- Closes a small robot's body from below and carries its battery and circuit board.
- Datum: middle of the underside, x forward, y left.
- Side rails rest on it along both long edges, with M3 threads at x = 0 and ±76.5, y = ±62. They pull outward with about 75 N.
- End covers begin at x = ±82.8. The body is 140 mm wide.
- Circuit board on four M3 threaded spacers at x = −54 and 26, y = −50 and −8.
- Battery, 70 (along x) x 56 x 19 mm, 150 g, centred at x = −7, y = 26.5, its underside 7 mm above the datum. It stands on two rubber pads, 18 (along x) x 37 x 5 mm, one under each end. A strap 16 mm wide and 1.2 mm thick runs round it across the robot. Rubber 1.5 mm thick goes at each end.
- Knocks of 20 g along x, so 30 N from the battery.
- Nothing may hang below the underside, which runs close to the ground.
- 2,000 a year.

The plate has to hold a battery without anything showing below. Separate brackets would need more screws, so I form the holding features out of the sheet.

I use 2 mm aluminium 5052-H32, punched and formed on a turret press. A bridge 50 mm wide is raised 3.5 mm. That opens 1.5 mm under each side edge for the 1.2 mm strap, which then runs 2.3 mm above the underside. The bridge's flat underside is 20 mm long, enough for the 16 mm strap. Its top lies 5.5 mm above the datum, so a third rubber pad, 1.5 mm thick, goes between it and the battery.

Two tabs, 24 mm wide, are cut free on three sides and turned up, 73 mm apart inside: the pack plus its two rubbers. They reach 5 mm up the pack's ends. At 30 N, acting 8.5 mm above the middle of the sheet's thickness, a tab sees 255/16 = 16 MPa where its bend starts.

At a square inside corner 2 mm 5052-H32 may crack, so the tabs have an inside radius of 2 mm. Cuts that ended at a tab's outer face would leave its sides joined to the sheet at the root, and it couldn't be turned up. So the slot round each tab runs 4 mm further towards the pack, to where the bend starts. It is 2 mm wide, as much as the sheet is thick, to spare the punch. The tabs' tops stand 12 mm above the underside. The pads under the pack's ends reach 0.5 mm onto the bends, which rise 0.06 mm there; the rubber takes that up.

All ten screw holes are countersunk from below, so the heads lie flush. The plate is 165 x 139 mm, which leaves 0.3 mm to each end cover.

The model, in CadQuery:

```python
"""Floor plate. Closes the box from below, with its screw holes, a bridge for the battery's strap and two stops for its ends"""

import math
import cadquery as cq

SHEET = 2
PLATE_L, PLATE_W = 165, 139  # the end covers are as wide
PLATE_SCREW_X, SCREW_Y = 76.5, 62
PLATE_SCREWS = [(x, y) for x in (-PLATE_SCREW_X, 0, PLATE_SCREW_X) for y in (-SCREW_Y, SCREW_Y)]
M3_CLEAR = 3.4
M3_SINK = 6.2
BATTERY_L = 70
BATTERY_X, BATTERY_Y = -7, 26.5
BRIDGE_L, BRIDGE_W, BRIDGE_H = 28, 50, 3.5  # raised from the floor plate; the strap passes under it
BEND_R = 2  # inside radius of the stops' bends
STOP_W = 24
STOP_L = 12.5  # in the flat, from the start of the bend
STOP_SLOT = 2  # punched round three sides of each stop before it is turned up
STOP_PAD_T = 1.5
STOP_TOP = 12
STOP_GAP = BATTERY_L + 2 * STOP_PAD_T
STOP_OFFSET = STOP_GAP / 2 - BEND_R  # to the start of each bend
BOARD_X, BOARD_Y = -14, -29
BOARD_GRID = (80, 42)
BOARD_SCREWS = [(BOARD_X + i * BOARD_GRID[0] / 2, BOARD_Y + j * BOARD_GRID[1] / 2) for i in (-1, 1) for j in (-1, 1)]
UP = (True, True, False)


def bridge_block(level, length):
    """Block with 45 degree ramps, length long at its foot"""
    return (
        cq.Workplane("XZ", origin=(BATTERY_X, BATTERY_Y, level))
        .polyline([
            (-length / 2, 0),
            (length / 2, 0),
            (length / 2 - BRIDGE_H, BRIDGE_H),
            (-length / 2 + BRIDGE_H, BRIDGE_H),
        ])
        .close()
        .extrude(BRIDGE_W / 2, both=True)
    )


ramp = SHEET * math.tan(math.radians(22.5))

openings = (
    cq.Workplane("XY", origin=(BATTERY_X, BATTERY_Y, 0))
    .rarray(2 * STOP_OFFSET + STOP_L + STOP_SLOT, 1, 2, 1)
    .rect(STOP_L + STOP_SLOT, STOP_W + 2 * STOP_SLOT)
    .extrude(SHEET)
)

# both stops and the sheet between them, from which the bridge is then raised
stops = (
    cq.Workplane("XY", origin=(BATTERY_X, BATTERY_Y, 0))
    .box(STOP_GAP + 2 * SHEET, STOP_W, STOP_TOP, centered=UP)
    .faces("<Z").edges("|Y").fillet(BEND_R + SHEET)
)
between = (
    cq.Workplane("XY", origin=(BATTERY_X, BATTERY_Y, SHEET))
    .box(STOP_GAP, STOP_W, STOP_TOP, centered=UP)
    .faces("<Z").edges("|Y").fillet(BEND_R)
)

plate = (
    cq.Workplane("XY")
    .box(PLATE_L, PLATE_W, SHEET, centered=UP)
    .cut(openings)
    .union(stops.cut(between))
    .union(bridge_block(SHEET, BRIDGE_L + ramp))
    .cut(bridge_block(0, BRIDGE_L - ramp))
)

# the screws are sunk from below
plate = (
    plate.copyWorkplane(cq.Workplane("YX"))
    .pushPoints([(y, x) for x, y in PLATE_SCREWS + BOARD_SCREWS])
    .cskHole(M3_CLEAR, M3_SINK, 90)
)

result = plate
```
